Eight silicone hoses, 4 mm outside, run from pumps in a machine's head out through its back to bottles. People will tug at them. This rail must take the pull before it reaches the pump fittings, and must let each hose be lifted out without pulling its end through.

Heights count from the head floor's top, widths from the head's centre line. The hoses cross at 14 mm height, at ±20, ±40, ±60 and ±80 mm. The ends' inner faces are at ±152.5 mm; they are 3 mm thick and have notches, open to the rear, for a 3 mm panel from 5 to 15 mm height. A removable cover starts at 20.5 mm, in the same plane.

The floor is a drip pan, and the rail closes its rear edge. One off, in a place where drinks may leak.

A tug should end at the rail, so each hose is gripped in a round seat of 3.6 mm, 0.4 mm tighter than the hose. The hose enters from above: a 7 mm mouth narrows over 3 mm to a 3 mm throat, which the soft silicone squeezes through and which then keeps it in. With the cover off, all eight lift out.

Alone, the seat stops only a light tug. A pulled hose thins: stretched by 23% it measures 4/√1.23 = 3.6 mm and slides, and at about 0.5 MPa on its 9.4 mm² of wall that takes only 5 N. A tighter seat would close the bore. So the hoses' designer is asked for a collar on each hose, against the rail's inner face: 10 mm of silicone hose, bore 4 mm and outside 8 mm, glued on with food-grade silicone adhesive. It bears on 2.2 mm of wood round the seat, so it can't pass, and it lifts out with the hose. The hoses still lack these collars, and must get them before use.

The rail is 20 mm high, 0.5 mm short of the cover. Below the seats 12.2 mm of solid wood remains, which serves as the pan's rear wall.

Laser-cut 3 mm birch plywood suits these fine slots in a single flat piece, and varnish protects it from leaks. A 10 mm tab at each end sets the rail's height in the head's ends. Their notches are open to the rear, so the glue along floor and ends takes the pull.

CAD program (OpenSCAD, mm):

```openscad
// Hose rail, drawn flat: x runs across the head, whose centre line is at 21, and y is the height, with the head floor's top at 212.

$fn = 96;
eps = 0.01;

T = 3;
MID = 21;  // the head's centre line
HEAD_W = 311;
HEAD_UNDER = 209;
HEAD_LEFT = MID - HEAD_W / 2;
HEAD_RIGHT = MID + HEAD_W / 2;
HEAD_FLOOR = HEAD_UNDER + T;
RAIL_H = 20;
RAIL_TABS = [[HEAD_FLOOR + 5, HEAD_FLOOR + 15]];
RAIL_Z = HEAD_FLOOR + 14;
RAIL_PITCH = 20;
SIDE_PUMPS = 4;  // pumps on each side of the centre line
HOSE_D = 4;
LINE_GRIP = HOSE_D - 0.4;  // holes that hold a line
// slots that a line is pressed into from the side
LINE_THROAT = HOSE_D - 1;
LINE_MOUTH = HOSE_D + 3;
LINE_FLARE = 3;

module patch(x0, x1, y0, y1) {
    translate([x0, y0]) square([x1 - x0, y1 - y0]);
}

// A seat for a line, open toward +y through a throat and a flared mouth, at that depth from the edge.
module line_slot(depth) {
    flank = [
        [LINE_THROAT / 2, 0],
        [LINE_THROAT / 2, depth - LINE_FLARE],
        [LINE_MOUTH / 2, depth],
        [LINE_MOUTH / 2, depth + eps]
    ];
    circle(d = LINE_GRIP);
    polygon(concat(flank, [for (i = [len(flank) - 1 : -1 : 0]) [-flank[i][0], flank[i][1]]]));
}

// A panel that stands between two sides and is tabbed through both.
module between(left, right, y0, y1, spans) {
    patch(left + T, right - T, y0, y1);
    for (span = spans) patch(left, right, span[0], span[1]);
}

linear_extrude(T)
    difference() {
        between(HEAD_LEFT, HEAD_RIGHT, HEAD_FLOOR, HEAD_FLOOR + RAIL_H, RAIL_TABS);
        // each hose needs a collar, 8 across, to bear on the inner face round its seat
        for (side = [-1, 1], place = [1 : SIDE_PUMPS])
            translate([MID + side * place * RAIL_PITCH, RAIL_Z])
                line_slot(HEAD_FLOOR + RAIL_H - RAIL_Z);
    }
```
